A gauge movement runs between two plates 6.5 mm apart; yours is the front one, and it also carries the dial. Positions are from the pointer axis, heights forward from your plate's rear face.

The pointer shaft's 2.46 mm journal turns at (0, 0), the sector's 1.96 mm journal at (-5.46, 19.03). Pillars with 2.4 mm tenons arrive at (±6.7, -10) and (9, 21).

An M3 zero screw passes at (0, -19). Its 5.6 mm head bears at height 2 mm and presses back with 25 N. The dial's back also lies at 2 mm; two M2 screws hold it at (±6, -23), and it must not rock.

With the dial off, a 0.9 mm hexagon key reaches an adjusting pin behind you. The pin's line passes through x -5, y 23.2, 10.2 mm behind your rear face, and leans anywhere from 12° right to 6.4° left.

Dry air inside a case, -60 to +60 °C; 8,000 pieces yearly.

The zero screw is the main load. It presses 9 mm below the lower pillars: 25 N x 9 mm = 225 N mm. Across the two pillar holes, 21.1 mm of sheet 1.21 mm thick has a section modulus of 5.1 mm³, so the stress is 44 MPa. That is low for 304.

A progressive die makes the plate, and its bearings are reamed in a jig to 2.5 and 2 mm, 0.04 mm over their journals.

The dial rests on three points. Two are drawn collars at its screws, 0.8 mm high, which also lengthen the M2 threads to 2 mm. The third is an embossed seat of the same height at y 10, so the dial can't rock. An identical seat under the zero screw brings its head to the required height.

The key's slot is 6.4 x 2.6 mm. At the plate's front the pin's line sweeps 3.7 mm, so the key goes in at any point of the stroke.

CAD program (build123d, mm):

```python
"""Front plate."""

from math import cos, radians, sin
from build123d import *

M2 = 2
M3_CLEAR = 3.4
COLLAR_H = 0.8  # drawn collars give the M2 screws one diameter of thread
ZERO_Y = -19
PLATE_T, PLATE_W, PLATE_ENDS, PLATE_CORNER = 1.21, 26, (-32, 26.5), 2
SEAT_D, REST_Y = 5.9, 10  # embossed seats for the zero screw and the dial
PILLARS = [(-6.7, -10), (6.7, -10), (9, 21)]
TENON_HOLE = 2.45
BEARING_D, FRONT_BEARING_D = 2, 2.5
SPAN_X, SPAN_L, SPAN_W = -4.4, 6.4, 2.6  # the setting key reaches the arm through this slot in the front plate
ARM_OFFSET = 4.2
MODULE, PINION_TEETH, SECTOR_TEETH = 0.3, 12, 120
ARBOR_ANGLE = 106
DIAL_SCREW_X = 6
DIAL_SCREW_Y = -23


def polar(r, angle):
    return r * cos(radians(angle)), r * sin(radians(angle))


ARBOR_X, ARBOR_Y = polar(MODULE * (PINION_TEETH + SECTOR_TEETH) / 2, ARBOR_ANGLE)
ARM_Y = ARBOR_Y + ARM_OFFSET
DIAL_SCREWS = [(x, DIAL_SCREW_Y) for x in (-DIAL_SCREW_X, DIAL_SCREW_X)]
UP = (Align.CENTER, Align.CENTER, Align.MIN)


def movement_plate():
    """What both plates share: the outline and the pillar holes."""
    with BuildPart() as plate:
        with BuildSketch(), Locations((0, sum(PLATE_ENDS) / 2)):
            RectangleRounded(PLATE_W, PLATE_ENDS[1] - PLATE_ENDS[0], PLATE_CORNER)
        extrude(amount=PLATE_T)
        with Locations(*PILLARS):
            Hole(TENON_HOLE / 2)
    return plate.part


with BuildPart() as plate:
    add(movement_plate())
    for z, mode in (PLATE_T, Mode.ADD), (0, Mode.SUBTRACT):  # the dial lies on the upper seat and on both collars
        with BuildSketch(Plane.XY.offset(z)), Locations((0, ZERO_Y), (0, REST_Y)):
            Circle(SEAT_D / 2 + COLLAR_H)
        extrude(amount=COLLAR_H, taper=45, mode=mode)
    with BuildSketch(), Locations((SPAN_X, ARM_Y)):
        SlotOverall(SPAN_L, SPAN_W)
    extrude(amount=PLATE_T, mode=Mode.SUBTRACT)
    Hole(FRONT_BEARING_D / 2)
    with Locations((ARBOR_X, ARBOR_Y)):
        Hole(BEARING_D / 2)
    with Locations((0, ZERO_Y)):
        Hole(M3_CLEAR / 2)
    with Locations(*DIAL_SCREWS):
        Cylinder((M2 + PLATE_T) / 2, PLATE_T + COLLAR_H, align=UP)
        Hole(M2 / 2)

result = plate.part
```
